- Screws into the rear of a hollow 50 mm spindle shaft (M38 x 1.5, 14.5 mm of thread) and retains a sliding drawbar. Datum: the shaft's end face.
- The bar's 35 mm head must stop 14.5 mm ahead of the datum, pushed by 1.7 kN of springs. Its 29.8 mm neck passes out to the rear and moves 8 mm forward on release.
- The neck carries two O-rings, 2 mm cord in grooves 26.8 mm across. At rest the rear one stands 9.5 to 12.2 mm behind the datum, and it must enter the ring undamaged at each stroke.
- Two 4 mm dowels, opposite each other, stand 2.5 mm out of the neck, centred 5.3 mm ahead of the datum at rest. Through them the ring must turn the bar.
- Release jaws close round the shaft and pull rearward on the ring with 8 kN.
- A collar on the bar comes within 12 mm of the datum.
- 300 a year.

The spigot is 14.5 mm long, so its end is the drawbar's stop. Behind it a flange, 54 mm across and 10 mm thick, overhangs the 50 mm shaft and gives the jaws a ledge. It stays 2 mm clear of the collar on release.

The 8 kN passes through the thread relief, 35.7 mm outside and 30 mm inside: 8,000 / 294 mm² = 27 MPa.

The 30 mm bore squeezes the O-rings by a fifth. At the rear it opens at 20° per side and ends in a chamfer 32.1 mm across, so the returning ring is pressed in gently rather than cut.

Two slots, 4.1 mm wide, run from the relief to the spigot's open end. The dowels slide in them and are still engaged at full stroke. Six M4 holes are tapped round the rim.

It is turned from 42CrMo4, with thread, shoulder and bore in one chucking to keep the stop square to the bar.

CAD program (OpenSCAD, mm):

```openscad
// End ring.

$fn = 96;

eps = 0.01;

EDGE = 0.5;
RELIEF_W = 3;
RELIEF_STEP = 2.3;

END_RING_D = 54;
END_RING_T = 10;
END_THREAD = 38;
END_SPIGOT_L = 14.5;
LEAD_L = 1.5;  // 20 degree lead-in for the drawbar's O-rings
LEAD_STEP = 1.1;
DOWEL_SLOT_W = 4.1;
NECK_BORE = 30;

// M4 tapped holes in the rim
TAPS = 6;
TAP_Z = 5.5;
TAP_THREAD = 4;
TAP_PITCH = 0.7;
TAP_THREAD_DEPTH = 6;
TAP_DEPTH = 8.5;
TAP_POINT = 118;

// Corners are [diameter, z, chamfer]
END_RING = [
    [END_THREAD, -END_SPIGOT_L, 1],
    [END_THREAD, 0, 0],
    [END_RING_D, 0, EDGE],
    [END_RING_D, END_RING_T, EDGE],
    [NECK_BORE + LEAD_STEP, END_RING_T, EDGE],
    [NECK_BORE, END_RING_T - LEAD_L, 0],
    [NECK_BORE, -END_SPIGOT_L, 0.8]
];

function unit(v) = v / norm(v);
function point(corner) = [corner[0] / 2, corner[1]];

module half_section(corners) {
    n = len(corners);
    polygon([
        for (i = [0 : n - 1])
            let (
                p = point(corners[i]),
                before = point(corners[(i + n - 1) % n]),
                after = point(corners[(i + 1) % n]),
                edge = corners[i][2]
            )
            each edge > 0
                ? [p + edge * unit(before - p), p + edge * unit(after - p)]
                : [p]
    ]);
}

// Tapped hole going down from z = 0, with a countersunk mouth and a drill point
module tapped_hole() {
    r = (TAP_THREAD - TAP_PITCH) / 2;
    mouth = TAP_THREAD / 2;
    sink = (TAP_THREAD + TAP_PITCH) / 2;
    point_length = r * tan(90 - TAP_POINT / 2);
    rotate_extrude()
        polygon([
            [0, -TAP_DEPTH - point_length],
            [r, -TAP_DEPTH],
            [r, -TAP_THREAD_DEPTH],
            [mouth, -TAP_THREAD_DEPTH],
            [mouth, mouth - sink],
            [sink, 0],
            [sink, 1],
            [0, 1]
        ]);
}

difference() {
    rotate_extrude($fn = 192)
        difference() {
            half_section(END_RING);
            // thread relief
            translate([(END_THREAD - RELIEF_STEP) / 2, -RELIEF_W])
                square([RELIEF_STEP / 2 + eps, RELIEF_W]);
        }

    for (i = [0 : TAPS - 1])
        rotate([0, 0, 360 * i / TAPS])
            translate([END_RING_D / 2, 0, TAP_Z])
                rotate([0, 90, 0])
                    tapped_hole();

    // dowel slot across the spigot
    translate([-END_RING_D / 2, -DOWEL_SLOT_W / 2, -RELIEF_W - END_SPIGOT_L])
        cube([END_RING_D, DOWEL_SLOT_W, END_SPIGOT_L]);
}
```
